Upper housing of an air-opened valve for hot cleaner at 7 MPa, 8 at worst. Heights are from the valve body's top face.

- Body: M16 x 1 hole, thread 9 deep. An O-ring lies below it in a pocket that the bonnet must close at -11.
- Stem, one piece: needle 5 up to -7, rod 10 up to +15, piston 32 from +15 to +23. It lifts 2. O-rings at +8 on the rod and +19 on the piston.
- Spring on the piston: outside 24, 28 long; 210 N shut, 250 N open.
- A cap M36 x 1.5, 13 long, holds the spring; its end stands at +51.
- Air: 0.5 MPa through an M5 fitting, from the side.
- The body's screws need free access, 7.5 wide, at 29 to each side of the axis.
- Cleaner that passes a worn seal must not reach the air.
- 24 a year.

Hexagon bar of 304, 41 across flats, makes housing and spanner grip in one. Its corners reach 23.7 mm from the axis and the screw access begins at 25.2, so it can stop at any angle while the M5 fitting is out. The fitting stands out from its flat across that access and may stop over a screw, so it goes in after the body's screws and comes out before them. Over the cap's thread 2.5 mm of wall remains at the flats.

The nose carries the M16 thread and ends at -11, where it shuts the O-ring in. Above it the bore steps from 5 to 10 to 32 for needle, rod and piston. On the ring between 32 and 10 the air pushes with 363 N, well over the spring's 250.

The M5 port sits in a flat at +8. A small bore leads inward from it, and a riser of 4.5 comes up through the cylinder's floor. A weep hole of 2 opens at +3, between the liquid's seal and the rod's, so a leak shows outside.

Cones of 30 degrees lead both moving O-rings into their bores. At this number, turning with a drilling jig is enough.

CAD program (CadQuery, mm):

```python
"""Jet valve bonnet."""

import math
import cadquery as cq

PITCH = {3: 0.5, 4: 0.7, 5: 0.8, 6: 1, 8: 1.25, 10: 1.5, 12: 1.75, 16: 2, 20: 2.5}
LEAD_IN = 0.5
SEAL_ENTRY, SEAL_ENTRY_ANGLE = 1, 30  # a bore that a seal enters is so much wider at its mouth, on each side
TAP_RUNOUT = 2  # pitches of drilled hole under a blind thread
JET_BODY = (70, 48, 42)
NEEDLE_D = 5
JET_STEM_D = 10
JET_PISTON_D = 32
BONNET_FLATS, BONNET_NOSE, BONNET_FLOOR, BONNET_RELIEF = 41, 31, 56, (14.4, 2)
JET_PISTON_Z = (57, 65)
JET_WEEP_Z = 45
PILOT_Z, PILOT_BORE, PILOT_RISER, RISER_D, RISER_DEPTH = 50, 2.5, (0, 11), 4.5, 9
JET_SPRING_FITTED = 28
JET_CAP_D = 36
JET_CAP_L = 13


def tap_drill(d, pitch):
    return math.ceil(round(10 * (d - pitch), 3)) / 10


def turned(profile, at=(0, 0)):
    """A profile of corners (r, z), revolved about Z."""
    return cq.Workplane("XZ", origin=(*at, 0)).polyline(profile).close().revolve(360, (0, 0), (0, 1))


BONNET_TAP = (JET_BODY[2], BONNET_NOSE + TAP_RUNOUT)
BONNET_THREAD = (JET_BODY[2] - BONNET_RELIEF[1], BONNET_TAP[1] + 1.5)
BONNET_TOP = JET_PISTON_Z[1] + JET_SPRING_FITTED + JET_CAP_L
CAP_TAP = (BONNET_TOP, BONNET_TOP - JET_CAP_L - 2.5)
PILOT_TAP = (BONNET_FLATS / 2, BONNET_FLATS / 2 - 6)


def make_jet_valve_bonnet():
    """Its nose shuts the needle's seal in, and its cup is the air cylinder. A weep hole lies between the liquid's seal and the air's.

    z = 0 is the valve body's foot, 42 below its top face."""
    shoulder, relief, (root, tip) = JET_BODY[2], BONNET_RELIEF[0] / 2, BONNET_THREAD
    nose = turned([
        (0, BONNET_NOSE), (7 - LEAD_IN, BONNET_NOSE), (7, BONNET_NOSE + LEAD_IN), (7, tip - 1), (8, tip),
        (8, root), (relief, root), (relief, shoulder), (0, shoulder),
    ])
    bonnet = (
        cq.Workplane("XY", origin=(0, 0, shoulder))
        .polygon(6, BONNET_FLATS / math.cos(math.radians(30)))
        .extrude(BONNET_TOP - shoulder)
        .union(nose)
    )

    # The needle's, stem's and piston's bores with their seal entries, and the cap's thread
    needle, stem, piston, cap = NEEDLE_D / 2, JET_STEM_D / 2, JET_PISTON_D / 2, JET_CAP_D / 2
    cap_drill = tap_drill(JET_CAP_D, 1.5) / 2
    entry = SEAL_ENTRY / math.tan(math.radians(SEAL_ENTRY_ANGLE))
    mouth = CAP_TAP[1] - 1.5 * TAP_RUNOUT
    bonnet = bonnet.cut(turned([
        (0, BONNET_NOSE), (needle, BONNET_NOSE), (needle, BONNET_NOSE + 3),
        (stem, BONNET_NOSE + 3), (stem, BONNET_FLOOR - entry), (stem + SEAL_ENTRY, BONNET_FLOOR),
        (piston, BONNET_FLOOR), (piston, mouth - entry), (piston + SEAL_ENTRY, mouth),
        (cap_drill, mouth), (cap_drill, CAP_TAP[1]), (cap, CAP_TAP[1]), (cap, BONNET_TOP), (0, BONNET_TOP),
    ]))

    # The pilot port, and the riser from it to the cylinder's floor
    pilot_depth = PILOT_TAP[0] - PILOT_TAP[1]
    for d, depth in (
        (5, pilot_depth),
        (tap_drill(5, PITCH[5]), pilot_depth + TAP_RUNOUT * PITCH[5]),
        (PILOT_BORE, PILOT_TAP[0] - PILOT_RISER[1]),
    ):
        bonnet = bonnet.cut(
            cq.Workplane("XZ", origin=(0, PILOT_TAP[0], PILOT_Z)).circle(d / 2).extrude(depth)
        )
    riser_end = BONNET_FLOOR - RISER_DEPTH
    bonnet = bonnet.cut(turned([
        (0, riser_end - 0.3 * RISER_D), (RISER_D / 2, riser_end), (RISER_D / 2, BONNET_FLOOR), (0, BONNET_FLOOR),
    ], PILOT_RISER))

    # The weep hole
    return bonnet.cut(
        cq.Workplane("XZ", origin=(0, 0, JET_WEEP_Z)).circle(1).extrude(BONNET_FLATS / 2)
    )


result = make_jet_valve_bonnet()
```
